The left track frame of a carrier needs its outer side and roof. Datum: track's middle, outboard positive; machine's middle, rear positive; floor.

The inner side is a separate 8 mm plate from x -64 to -72, top edge z 256. The two sides stand 128 mm apart inside. The frame runs from y -497 to 275, inside the track: horns reach up to z 56 and down to z 280.

Rollers: M12 bolts at y -193, 0 and 228, z 92. Idler: axis y -450, z 168, radius 136 over a 24 mm rib and 109 over 44 mm; it draws back 50 mm for service. Adjusting nuts at y 74 to 120, z 195, need a spanner from outside; their cover takes two M8 screws at y 28 and 148, z 184.

Worst load: turning laden with the idler on a kerb, 7 kN up and 5.6 kN sideways. Mud. We need 100 a year.

One 6 mm sheet with a single bend makes both side and roof. The outer face is at x 70; the roof's top is at z 262, 18 mm under the horns, and the lower edge at z 79. The roof ends at x -67, part-way over the inner plate's edge, which leaves a step for the weld.

The idler stands higher than the roof, so a 58 mm slot runs back to y -280: 7 mm clear on each side of its 44 mm drum. Both front corners are cut off.

The roller holes are 12.5 mm. A 70 x 92 mm opening with 10 mm corners covers the nuts, with 10.5 mm holes for weld nuts beside it.
The lower edge runs on unbroken at z 79. Mud needs no slot there, as the frame is open below. A 12 mm slot, 23 mm high at y -169, would only raise the stress: at its top I estimate 272 MPa in the kerb case, and S235 would yield. It would also take the plate from under some 23 mm of weld at y -167, on the rear edge of the saddle that carries the front roller.

Without a slot the stress there is lower, but I have no figure for it yet. The steel stays S355 until the kerb case is tested.

The part in build123d (millimetres):

```python
"""Left side plate."""

from functools import cache
from math import cos, pi, sin
from build123d import *

WHEEL_Z = 168
BELT_IN_R = 136
ROLLER_D = 120
ROLLER_YS, ROLLER_Z = (228, 0, -193), WHEEL_Z - BELT_IN_R + ROLLER_D / 2
CHANNEL_W = 140
CHANNEL_T = 6
CHANNEL_R = 8
CHANNEL_Y, CHANNEL_Z = (-497, 275), (79, 262)
NOSE_TOP, NOSE_BOTTOM = (-443, 238), (-412, 110)
IDLER_SLOT_W, IDLER_SLOT_Y = 58, -280
HATCH_Y = 88
HATCH_Z = 184
HATCH_BOLTS = 120
OPENING_Y, HATCH_OPENING, WELD_NUT_HOLE = 99, (70, 92), 10.5  # over the adjuster's nuts; DIN 929 M8


def outline(points, plane=Plane.XY):
    """A closed outline; a third number rounds that corner."""
    with BuildSketch() as sketch:
        Polygon(*[p[:2] for p in points], align=None)
        for p in points:
            if len(p) > 2:
                fillet(sketch.vertices().sort_by_distance((*p[:2], 0))[0], p[2])
    face = sketch.sketch.face()
    return plane * (face if face.normal_at().Z > 0 else -face)


def folded(path, t, r, plane):
    """The section of a sheet that is folded square along its middle line."""
    sides = []
    for side in (1, -1):
        line = []
        for k, p in enumerate(path):
            ways = [(Vector(b) - Vector(a)).normalized() for a, b in zip(path, path[1:])][max(k - 1, 0):k + 1]
            corner = Vector(p) + sum((Vector(-w.Y, w.X) for w in ways), Vector()) * (side * t / 2)
            radius = [r if ways[0].cross(ways[1]).Z * side > 0 else r + t] if len(ways) == 2 else []
            line.append((corner.X, corner.Y, *radius))
        sides += line[::side]
    return outline(sides, plane)


NOSE_SLOPE = (NOSE_TOP[0] - CHANNEL_Y[0]) / (CHANNEL_Z[1] - NOSE_TOP[1])


def side_outline(top):
    """The side of the track frame up to that height, with the holes of the roller bolts."""
    (front, rear), low = CHANNEL_Y, CHANNEL_Z[0]
    with BuildSketch() as sketch:
        add(outline([(rear, low), (rear, top), (NOSE_TOP[0] - (CHANNEL_Z[1] - top) * NOSE_SLOPE, top), (front, NOSE_TOP[1], 8), (front, NOSE_BOTTOM[1], 8), (NOSE_BOTTOM[0], low)]))
        with Locations(*[(y, ROLLER_Z) for y in ROLLER_YS]):
            Circle(6.25, mode=Mode.SUBTRACT)
    return sketch.sketch


@cache
def make_right_side_plate():
    """The outer side and the top of the track frame's channel."""
    t, half, bend = CHANNEL_T, CHANNEL_W / 2, CHANNEL_R + CHANNEL_T
    (front, rear), top = CHANNEL_Y, CHANNEL_Z[1]
    with BuildPart() as part:
        path = [(t / 2 - half, top - bend - 1), (t / 2 - half, top - t / 2), (half - t / 2, top - t / 2)]
        extrude(folded(path, t, CHANNEL_R, Plane.XZ.offset(-rear)), amount=rear - front)
        # The nose is cut off on a straight line of the blank that crosses the bend
        with Locations((bend - half, NOSE_TOP[0], top)):
            Box(CHANNEL_W, 100, 2 * bend, align=(Align.MIN, Align.MAX, Align.CENTER), mode=Mode.SUBTRACT)
        slices = [Wire.make_polygon([(bend - half - r * sin(f * pi / 2), y, top - bend + r * cos(f * pi / 2)) for end in [NOSE_TOP[0] - f * bend * NOSE_SLOPE]
                                     for r, y in ((CHANNEL_R - 2, end), (bend + 2, end), (bend + 2, front - 5), (CHANNEL_R - 2, front - 5))]) for f in (k / 6 for k in range(7))]
        add(Solid.make_loft(slices), mode=Mode.SUBTRACT)
        split(bisect_by=Plane.XY.offset(top - bend))
        extrude(Plane.YZ.offset(-half) * side_outline(top - bend), amount=t)
        with BuildSketch(Plane.XY.offset(top)):
            with Locations((0, front)):
                SlotOverall(2 * (IDLER_SLOT_Y - front), IDLER_SLOT_W, rotation=90)
        extrude(amount=-t, mode=Mode.SUBTRACT)
        with BuildSketch(Plane.YZ):
            with Locations((OPENING_Y, HATCH_Z)):
                RectangleRounded(*HATCH_OPENING, 10)
            with Locations(*[(HATCH_Y + s * HATCH_BOLTS / 2, HATCH_Z) for s in (-1, 1)]):
                Circle(WELD_NUT_HOLE / 2)
        extrude(amount=-half, mode=Mode.SUBTRACT)
    return part.part


with BuildPart() as part:
    add(mirror(make_right_side_plate(), Plane.YZ, mode=Mode.PRIVATE))

result = part.part
```
